Dusty air must go through a vacuum cleaner's filter cassette, never round it. Design the seal under the cassette.

The cassette is 100 x 44 mm with corners of radius 2. It sits centred in a pocket that is 101 x 45 mm at its floor. A thin mesh is glued over the floor, and the cassette's underside is held 1.05 mm above the mesh. Below the mesh, the floor's openings fill a centred field of 95.2 x 39.2 mm, which should stay free.

The filter takes about 260 Pa. Ribs above it hold it down, and they shouldn't have to press with more than about 5 N. The owner takes the cassette out for cleaning many times; the seal stays in the pocket and has to spring back. One per machine, 50,000 a year.

The gap is 1.05 mm, so I take soft foam 1.5 mm thick and let the cassette squeeze it by 30%. That closes small unevenness in cassette and mesh, and the foam springs back when the cassette comes out.

The ring measures 100.8 x 44.8 mm outside, which just drops into the pocket. Its opening is 95.6 x 39.6 mm, so it stays clear of the field of air openings. That leaves a band 2.6 mm wide, of which 2.2 mm lie under the cassette's edge.

Polyurethane foam presses with about 4 kPa at this squeeze. Over the 614 mm² under the cassette that is 2.5 N. The air, which rises through the cassette, lifts it with 260 Pa on the 3786 mm² inside the ring, 1 N more. The ribs then press with about 3.5 N, within the 5 N that they may. The ring is die-cut from sheet and glued to the mesh, so it can't be lost during cleaning. Glue on top of the mesh alone would let dusty air run sideways through the weave under the foam and up past the ring's edge. So I have the glue set down as an unbroken line about 1.5 mm wide, right round under the ring, and pressed through the mesh to the pocket's floor before the ring is laid on it. The line runs along the middle of the 2.2 mm under the cassette's edge, which keeps it about 0.35 mm clear of the ring's opening.

The model, in build123d:

```python
"""Filter gasket. The pocket's middle lies at x = 0, y = 22, and the ring's underside, on the mesh, at z = 0."""

import functools
from build123d import *

draft_angle = 0.55
filter_y = 22
filter_size = (100, 44, 10)


def oblong(x0, x1, y0, y1, radius=0):
    with BuildSketch() as s:
        with Locations(((x0 + x1) / 2, (y0 + y1) / 2)):
            Rectangle(abs(x1 - x0), abs(y1 - y0))
        if radius:
            fillet(s.vertices(), radius)
    return s.sketch


def prism(sketch, z0, z1, mode=Mode.ADD, lean=draft_angle, edge=0):
    """The sketch, true at z0, drawn up or down to z1. Over more than 2.5 mm it has draft and narrows on the way. edge: the radius round its far end."""
    solids = []
    for face in sketch.faces():
        with BuildPart() as p:
            extrude(face, abs(z1 - z0), dir=(0, 0, 1))
            if lean and abs(z1 - z0) > 2.5:
                draft(p.faces().filter_by(lambda f: abs(f.normal_at().Z) < 0.5), Plane.XY, lean)
            if edge:
                fillet(p.edges().group_by(Axis.Z)[-1], edge)
            if z1 < z0:
                mirror(about=Plane.XY, mode=Mode.REPLACE)
        solids.append(Pos(0, 0, z0) * p.solid())
    return add(solids, mode=mode)


def filter_plan(more=0.0):
    w, d, _ = filter_size
    return oblong(-w / 2 - more, w / 2 + more, filter_y - d / 2 - more, filter_y + d / 2 + more, max(2 + more, 0))


@functools.cache
def make_filter_gasket():
    """Soft foam, glued through the mesh to the pocket's floor in an unbroken line 1.5 wide."""
    with BuildPart() as p:
        prism(filter_plan(0.4), 0, 1.5)
        prism(filter_plan(-2.2), 0, 1.5, Mode.SUBTRACT)
    return p.part


result = make_filter_gasket()
```
